Three like bars hold the two side plates of a spring mechanism exactly 80 mm apart, which makes 60,000 a year; each plate is 4 mm thick with 6.4 mm holes for M6 screws 12 mm long. Any bar must serve in any place: on one, a spring loop of 0.7 mm wire hooks on 10.2 mm to one side of the middle and must not wander; another stops a 6 mm thick hook, which has a 5 mm radius hollow to meet it, at the middle; the third stops a pair of levers if rubber buffers give too far. The hook's blow isn't known, so take 600 N at the middle as a first figure.

The hook's hollow asks for a 10 mm bar, and the plates for a length of 80 mm between square ends. That is a plain lathe job from free-cutting steel, zinc-plated.

An M6 hole 15 mm deep in each end takes the 8 mm of screw that reaches past the plate, with room for the tap's run-out.

The spring's loop sits in a groove 2 mm wide and 1 mm deep. I cut one on each side of the middle, so nobody can fit the bar the wrong way round, and all three places share one part.

The grooves are also the weakest section within the span. With 600 N at the middle and the ends taken as free to tilt, the 8 mm core sees about 180 MPa, which cold-drawn bar stands. The real blow still has to be proved in an endurance test.

The part in build123d (millimetres):

```python
"""Frame spacer."""

import math
from build123d import *

CUT = Mode.SUBTRACT
SIDES = (-1, 1)
O = (0, 0)
FRAME_IN = 40
SPACER_D = 10
SPACER_BORE = 15
RESET_X = 10.2


def face_of(edges):
    face = Face(Wire(edges))
    return Sketch([face if face.normal_at().Z > 0 else -face])


def outline(*corners):
    """A closed outline through corners (u, v) or (u, v, radius)."""
    ends = []
    for k, corner in enumerate(corners):
        before, here, after = (Vector(*corners[(k + i) % len(corners)][:2]) for i in (-1, 0, 1))
        if len(corner) < 3 or not corner[2]:
            ends.append((here, None, here))
            continue
        a, b = (before - here).normalized(), (after - here).normalized()
        half = math.radians(a.get_angle(b)) / 2
        run = corner[2] / math.tan(half)
        ends.append((here + a * run, here + (a + b).normalized() * corner[2] * (1 / math.sin(half) - 1), here + b * run))
    edges = []
    for (start, middle, end), (following, _, _) in zip(ends, ends[1:] + ends[:1]):
        if middle is not None:
            edges.append(Edge.make_three_point_arc(start, middle, end))
        if (following - end).length > 1e-6:
            edges.append(Edge.make_line(end, following))
    return face_of(edges)


def discs(diameter, *centres):
    return Sketch([Face(Wire.make_circle(diameter / 2, Plane((*c[:2], 0)))) for c in centres])


def pad(plane, sketch, amount, mode, draft, blend, corners):
    way = plane.z_dir * math.copysign(1, amount)
    faces = [face if amount > 0 else -face for face in (plane * sketch).faces()]
    prisms = extrude(Sketch(faces), abs(amount), dir=way, mode=Mode.PRIVATE if draft or blend else mode).solids()
    if draft:
        prisms = [prism.draft([face for face in prism.faces() if abs(face.normal_at().dot(way)) < 0.5], Plane(plane.origin, z_dir=way), draft) for prism in prisms]
    if corners:
        prisms = [prism.fillet(corners, [edge for edge in prism.edges() if abs((edge % 0.5).dot(way)) > 0.5]) for prism in prisms]
    if blend:
        prisms = [prism.fillet(blend, prism.faces().sort_by(Axis(plane.origin, way))[-1].edges()) for prism in prisms]
    if draft or blend:
        add(prisms, mode=mode)


def along_z(sketch, start, end, mode=Mode.ADD, draft=0, blend=0, corners=0):
    """Extrudes a sketch in (x, y)."""
    pad(Plane.XY.offset(start), sketch, end - start, mode, draft, blend, corners)


def turned(*profile, mode=Mode.ADD):
    """Revolves a profile of (radius, z) about z."""
    return revolve(Plane.XZ * outline(*profile), Axis.Z, mode=mode)


def stepped(start, *steps, edge=0.5, relief=0):
    """Revolves a shaft from start through steps (diameter, end), with chamfered ends. A relief rounds each inside corner into the shoulder, which then still seats on a sharp hole."""
    profile = []
    for (below, z), (above, _) in zip(steps, steps[1:]):
        neck, floor = min(below, above) / 2, z + math.copysign(relief, above - below)
        groove = [(neck, floor, relief), (neck + 2 * relief, floor, relief), (neck + 2 * relief, z)] if relief else [(neck, z)]
        profile += [*groove, (above / 2, z)] if above > below else [(below / 2, z), *reversed(groove)]
    first, last, end = steps[0][0] / 2, steps[-1][0] / 2, steps[-1][1]
    return turned((0, start), (first - edge, start), (first, start + edge), *profile, (last, end - edge), (last - edge, end), (0, end))


groove = SPACER_D - 2
with BuildPart() as spacer:
    stepped(-FRAME_IN, *[step for s in SIDES for step in ((SPACER_D, s * RESET_X - 1), (groove, s * RESET_X + 1))], (SPACER_D, FRAME_IN))
    for s in SIDES:
        along_z(discs(6, O), s * FRAME_IN, s * (FRAME_IN - SPACER_BORE), CUT)

result = spacer.part
```
